A display robot has a dummy camera eye, and this is its dark centre. Seen from arm's length it should pass for a glossy black lens with some depth; no light goes through it.

It is glued to the flat floor of a pocket in a tubular body. That floor lies 24.2 mm from the tube's axis, and the tube's outer radius is 26.5 mm. A yellow ring already in the pocket leaves a round hole of 10.4 mm. Nothing may stand above the tube's curve, where hands would catch it. The robot is used indoors, and we need 50 a year.

Gloss and fine steps decide the process. Filament would show its lines on a face this small, so the lens is printed in black resin, face up.

It is a 10.2 mm disc, 0.1 mm clear all round in the ring. It is 2.3 mm high at most, and its top is cut to the tube's 26.5 mm radius so that it ends flush.

The depth comes from a recess 0.8 mm below the crown, with a sloped wall that opens to about 9.1 mm. It leaves a rim roughly 0.5 mm wide. A 5.5 mm pupil stands in the recess, 0.6 mm high, with a 0.3 mm chamfer that catches the light. The tube's curve drops 0.14 mm at the pupil's edge, so the pupil ends 0.2 mm below the crown and stays under the curve everywhere.

The part in FreeCAD (millimetres):

```python
"""Large lens."""

import FreeCAD as App
import Part
from FreeCAD import Vector

TUBE_R = 26.5
LARGE_LENS_D = 10.2
PUPIL_D, IRIS_D, IRIS_DEPTH = 5.5, 9.2, 0.8
EYE_FLOOR_R = 24.2
EYE_DEPTH = 4


def eye_piece(d, bore=0):
    """A disc or ring that stands on the pocket's floor and is flush with the tube."""
    piece = Part.makeCylinder(d / 2, EYE_DEPTH)
    if bore:
        piece = piece.cut(Part.makeCylinder(bore / 2, EYE_DEPTH))
    # Pointing along -X keeps the tube's seam at the bottom, clear of the piece
    tube = Part.makeCylinder(TUBE_R, 2 * d, Vector(d, 0, -EYE_FLOOR_R), Vector(-1, 0, 0))
    return piece.common(tube)


top = TUBE_R - EYE_FLOOR_R
floor = Vector(0, 0, top - IRIS_DEPTH)
iris = Part.makeCone(IRIS_D / 2 - IRIS_DEPTH / 2, IRIS_D / 2, IRIS_DEPTH + 0.1, floor)
pupil = Part.makeCylinder(PUPIL_D / 2, IRIS_DEPTH - 0.2, floor)
rim = [e for e in pupil.Edges if abs(e.CenterOfMass.z - (top - 0.2)) < 0.01]
pupil = pupil.makeChamfer(0.3, rim)

lens = eye_piece(LARGE_LENS_D).cut(iris).fuse(pupil).removeSplitter()

result = lens
Part.show(result)
```
